Inside an insulating column a fixed piston stands on this stem while a live copper tube of 30 bore slides down over both. Taking the column's floor as zero, the piston's underside is at 348; its socket is 12 deep, the floor's socket 15, and both are bored to suit the stem. A rubber buffer ring and a plate, 29 high together and 36 to 40 across, surround the foot and need all the width they can get. Air at about 0.4 bar presses the piston down, with the seal's drag on top. After a fuse has blown, up to 12 kV can stand between the tube, then 239 above the floor, and the parts below. Quantity: 3,600 a year.

A metal stem would bridge most of the insulation between the tube and the parts below, so the stem must insulate over its whole length. Pultruded glass-fibre rod does that, and its fibres lie along the load.

The blast presses with 0.04 N/mm² x 707 mm² = 28 N. At 12 diameter and a modulus of about 35 GPa, a stem fixed only at its foot buckles at π² x 35,000 x 1,018 / (4 x 348²) = 730 N. That is ample for the seal's drag as well, and the tube steadies the piston besides. A thicker rod would only take rubber from the buffer.

The length is 15 + 348 + 12 = 375. Both ends are glued in their sockets, so the rod needs no thread, shoulder or cross hole, any of which would cut fibres. It is stock rod sawn to length.

The model, in OpenSCAD:

```openscad
// Piston stem.

$fn = 96;

// [y, z] at a radius and an angle about a shaft.
function polar(radius, angle, centre = [0, 0]) =
    [centre[0] - radius * cos(angle), centre[1] + radius * sin(angle)];

MAIN = [-64, 333];
LEVER_SWING = 57;
POLE_Y = -287;
CLIP_Z = 127;
TUBE_Z = [-20, 361];
TUBE_PIN_Y = 30;
LEVER_REACH = MAIN[0] - POLE_Y - TUBE_PIN_Y;
LEVER_OPEN = -LEVER_SWING / 2;
ROD_REACH = LEVER_REACH / cos(LEVER_OPEN);
TUBE_PIN = polar(ROD_REACH, LEVER_OPEN, MAIN);
PISTON_Z = 527;
STEM_D = 12;
STEM_SOCKET = 15;
STEM_HEAD = 12;
FLOOR_BUFFER = 25;
BUFFER_PLATE = [12.5, 40, 4];  // plate: bore, outside, thickness
FLOOR_Z = [28, floor(TUBE_PIN[1] + TUBE_Z[0] - CLIP_Z) - BUFFER_PLATE[2] - FLOOR_BUFFER];

module stem() {
    translate([0, 0, -STEM_SOCKET])
        cylinder(d = STEM_D, h = PISTON_Z + STEM_HEAD + STEM_SOCKET - CLIP_Z - FLOOR_Z[1]);
}

stem();
```
